This is the main half of a door latch's housing. Take x from the spindle at the 60 mm backset, positive into the door; z from the latch's middle. Everything must pass a 25.4 mm bore and end within 27 mm of the spindle.

A cover lies at z = 4 to 5, with lips down to z = 2.25 from x = -9.5 to 16.8 and edge notches 2.5 mm wide at x = 20.6, 22 mm apart; hold it there. A tube of 20.4 mm bore ends at x = -27. Its dents, 8.8 mm from the axis and 39 degrees off the z direction, start at x = -38 and must lock you. Inside slides a link 21.7 mm wide, with edges 3 mm high from z = -3.95 that slide back as far as x = 17.6. A cam with a 14.3 mm hub stands at x = 0 or 10; its ears swing out 15.3 mm at z = -0.7 to 2.0. Sprung noses at z = 3.5 click in at x = -21.4 or -11.4. Posts of 7.4 mm pass at x = -19 and 19, or at -9 and 29. A pinched bolt pushes the cam forward with 830 N. 200,000 a year.

A housing of bent edges, holes and lugs at this quantity is a progressive-die pressing: 1 mm DC01, zinc plated. It is 24 mm high. With the cover on, the top corner of its side wall needs a circle of 25.3 mm, which just passes the bore.

Most of the long edge is a lip only 3 mm high inside. It backs the link's edges, and the cam's ears swing out above it. Full-height walls stand only where nothing swings: from x = -20.3 to -12.5, where the sprung noses click in before or behind them, and at the tail.

The tail is set in to 23 mm, so the two tangs staked over the cover still pass the bore. In front, shoulders butt on the tube's end, and two lugs bent outward catch on its dents. A slot 14.5 mm wide guides the cam's hub. Its front end takes the forward push at x = 0; at 10 the push goes through slide and spindle to the posts, of which the front one bears in its 7.6 mm hole at x = -9. The rear one, at 29, stands 0.3 mm clear of the part's end at x = 25.

The part in CadQuery (millimetres):

```python
"""Case. Its lips back the retractor's rails, and the cam's ears swing out over them.

Here z is 0 at the plate's outer face, which lies at z = -5 from the latch's middle.
"""

import cadquery as cq

SHORT_BACKSET, BACKSET_STEP = 60, 10
POST_X = 19
BARREL_END = 33
DENT_Z = 22
CASE_T, CASE_H, CASE_GAP, CASE_END, BEND_R = 1, 24, 8, 25, 0.6
CASE_EDGE = CASE_H / 2 - CASE_T - BEND_R  # where the lips begin to bend
CASE_SHOULDER = BARREL_END - SHORT_BACKSET
CASE_LUG_X = DENT_Z - SHORT_BACKSET
CASE_LUG_IN, CASE_LUG_OUT, CASE_LUG_H, CASE_LUG_LOW = 4, 7.4, 5, 2.8
WALL_FROM, WALL_TO = -20.3, -12.5  # where the case's lips rise to the cover
LIP_TO = 16.8
RELIEF_W = 1.2
RELIEF_DEEP = 0.6
TAIL_FROM, TAIL_TO, TAIL_H, TAIL_END_H = LIP_TO + RELIEF_W, 23.2, 23, 14  # set in, so that the staked tangs pass the 25.4 edge bore
TAIL_EDGE = TAIL_H / 2 - CASE_T - BEND_R
TANG_X, TANG_W, TANG_HEAD_W, TANG_HEAD_H = (TAIL_FROM + TAIL_TO) / 2, 2.4, 3.8, 0.6
POST_HOLE_D = 7.6
SEAT_X = -35
RAIL_H = 3
CAM_HUB_D = 14.3
CAM_SEAT_D = CAM_HUB_D + 0.2
CASE_LIP = RAIL_H


def mirrored(half):
    """The corners (x, y, radius) of a whole outline, from those on the +y side."""
    return half + [(x, -y, r) for x, y, r in reversed(half) if y]


def plate(corners, t):
    """A plate from corners (x, y, radius)."""
    body = cq.Workplane("XY").polyline([(x, y) for x, y, _ in corners]).close().extrude(t)
    for x, y, r in corners:
        if r:
            body = body.edges("|Z").edges(cq.selectors.NearestToPointSelector((x, y, t / 2))).fillet(r)
    return body


def flange(workplane, t, r, height):
    """Section of a flange that leaves a sheet's edge at the origin toward +x and bends up to a height."""
    return (
        workplane.moveTo(0, 0)
        .lineTo(0.01, 0)
        .tangentArcPoint((r + t, r + t - 0.01), relative=False)
        .lineTo(r + t, height)
        .lineTo(r, height)
        .lineTo(r, t + r)
        .tangentArcPoint((0, t), relative=False)
        .close()
    )


def flanges(t, start, end, edge, height):
    """A flange on both long edges of a sheet that lies on z = 0."""
    section = flange(cq.Workplane("YZ", origin=(start, edge, 0)), t, BEND_R, height)
    return section.extrude(end - start).mirror("XZ", union=True)


def case_side(corners):
    """A side of the case: its plate, the slot that bears the cam at both backsets, and the two lugs that the barrel's dents hold."""
    root = CASE_LUG_X + BEND_R
    posts = (
        cq.Workplane("XY")
        .pushPoints([(-POST_X, 0), (BACKSET_STEP - POST_X, 0), (POST_X, 0)])
        .circle(POST_HOLE_D / 2)
        .extrude(CASE_T)
    )
    seat = (
        cq.Workplane("XY")
        .center(BACKSET_STEP / 2, 0)
        .slot2D(BACKSET_STEP + CAM_SEAT_D, CAM_SEAT_D)
        .extrude(CASE_T)
    )
    lug_faces = (
        cq.Workplane(cq.Plane((root, 0, CASE_T), (0, -1, 0), (1, 0, 0)))
        .polyline([
            (CASE_LUG_IN, 0),
            (CASE_LUG_OUT, 0),
            (CASE_LUG_OUT, CASE_LUG_LOW),
            (CASE_LUG_IN + 0.5, CASE_LUG_H),
            (CASE_LUG_IN, CASE_LUG_H),
        ])
        .close()
        .extrude(-2 * CASE_T)
        .mirror("XZ", union=True)
    )
    lugs = (
        flange(cq.Workplane(cq.Plane((root, 0, CASE_T), (-1, 0, 0), (0, -1, 0))), CASE_T, BEND_R, CASE_LUG_H)
        .extrude(CASE_LUG_OUT, both=True)
        .intersect(lug_faces)
    )
    return plate(mirrored(corners), CASE_T).cut(posts).cut(seat).union(lugs)


def lug_roots():
    root = CASE_LUG_X + BEND_R
    return [(SEAT_X, CASE_LUG_IN, 0.5), (root, CASE_LUG_IN, 0), (root, CASE_LUG_OUT, 0), (CASE_SHOULDER, CASE_LUG_OUT, 0)]


def relief(start, before, after):
    """Corners of a notch beside a bend, between edges at two heights."""
    floor = TAIL_EDGE - RELIEF_DEEP
    return [(start, before, 0), (start, floor, 0.5), (start + RELIEF_W, floor, 0.5), (start + RELIEF_W, after, 0)]


def tail_end(height):
    """Corners of the rear end, cut back to clear the 54 cross bore."""
    return [(TAIL_TO, height, 0), (CASE_END, TAIL_END_H / 2, 2)]


wall = CASE_T + CASE_GAP
tang_points = [(TANG_X, -(TAIL_H - CASE_T) / 2), (TANG_X, (TAIL_H - CASE_T) / 2)]

# tangs, staked over the cover
tangs = cq.Workplane("XY", origin=(0, 0, wall)).pushPoints(tang_points).rect(TANG_W, CASE_T).extrude(CASE_T)
tang_heads = (
    cq.Workplane("XY", origin=(0, 0, wall + CASE_T))
    .pushPoints(tang_points)
    .rect(TANG_HEAD_W, CASE_T)
    .extrude(TANG_HEAD_H, taper=20)
)

case = (
    case_side(lug_roots() + [(CASE_SHOULDER, CASE_EDGE, 0)] + relief(LIP_TO, CASE_EDGE, TAIL_EDGE) + tail_end(TAIL_EDGE))
    .union(flanges(CASE_T, CASE_SHOULDER, LIP_TO, CASE_EDGE, CASE_T + CASE_LIP))
    .union(flanges(CASE_T, WALL_FROM, WALL_TO, CASE_EDGE, wall))
    .union(flanges(CASE_T, TAIL_FROM, TAIL_TO, TAIL_EDGE, wall))
    .union(tangs)
    .union(tang_heads)
)

result = case
```
